A robot joint's brake works by lifting a stop pin into a ratchet. You design the plate that carries the pin. Origin is the motor shaft's axis; the shaft is 33 mm across here.

The plate rides on three guides at radius 24 mm, at 60, 180 and 300°. Each has a bush 5.5 mm outside, pressed into the plate, and a 6.6 mm spring that pushes from below. The pin is riveted in at x = 0, y = 22.5, with a 3.5 mm shank made for 2 mm of plate and a 5.6 mm collar. A lever presses down on top at x = 0, from y = 26 to 27.5 on both sides. Screw heads 5.7 mm across stand at radius 25.5, at 0, 120 and 240°, and must be cleared.

Stroke is 2.5 mm. A tooth hits the pin at 7 m/s and then pushes with up to 160 N. The springs are weak, so weight matters. 3000 a year.

What could ruin this plate is the pin's hole: each blow tries to widen it, and a loose pin would lean away from the tooth. So the plate is 2 mm wear steel of 450 HB. It comes hard from the mill, so it is laser cut and reamed with no later hardening to warp it, then blackened.

To stay light it is only a ring, 36 mm inside and 44 mm outside. That clears the shaft by 1.5 mm and the screw heads by 0.65 mm. Metal is added just where something acts:

- A 12 mm boss surrounds the pin and supports its collar and rivet head.
- A 9 mm lobe at each guide holds the bush and gives the 6.6 mm spring a seat.
- The two lobes at 60 and 300° run on to x = 0 and reach y = ±28.5, so that the lever's feet land fully on them.

CAD program (OpenSCAD, mm):

```openscad
// Large sliding plate.

$fn = 96;

STOP_SHANK = 3.5;
STOP_BOSS = 12;
GUIDE_BUSH = [4, 5.5, 6];
LOBE = 9;
SLIDER_SHEET = 2;
GUIDE_ANGLES = [60, 180, 300];

hub = 15;  // shaft radius at the ratchet
guide_r = hub + 9;
stop_r = hub + 7.5;

eps = 0.01;

function polar(r, angle) = [r * cos(angle), r * sin(angle)];

// A light ring inside the circle of screw heads, with a lobe at each guide and a boss round the stop pin;
// two lobes run on under the lever's feet.
module sliding_plate_outline() {
    difference() {
        union() {
            circle(hub + 7);
            translate([-guide_r, 0]) circle(d = LOBE);
            translate([0, stop_r]) circle(d = STOP_BOSS);
            for (side = [1, -1])
                hull() {
                    translate(polar(guide_r, side * GUIDE_ANGLES[0])) circle(d = LOBE);
                    translate([0, side * guide_r]) circle(d = LOBE);
                }
        }
        circle(hub + 3);
    }
}

difference() {
    linear_extrude(SLIDER_SHEET) sliding_plate_outline();
    translate([0, stop_r, -eps])
        cylinder(d = STOP_SHANK, h = SLIDER_SHEET + 2 * eps);
    for (a = GUIDE_ANGLES)
        rotate([0, 0, a])
            translate([guide_r, 0, -eps])
                cylinder(d = GUIDE_BUSH[1], h = SLIDER_SHEET + 2 * eps);
}
```
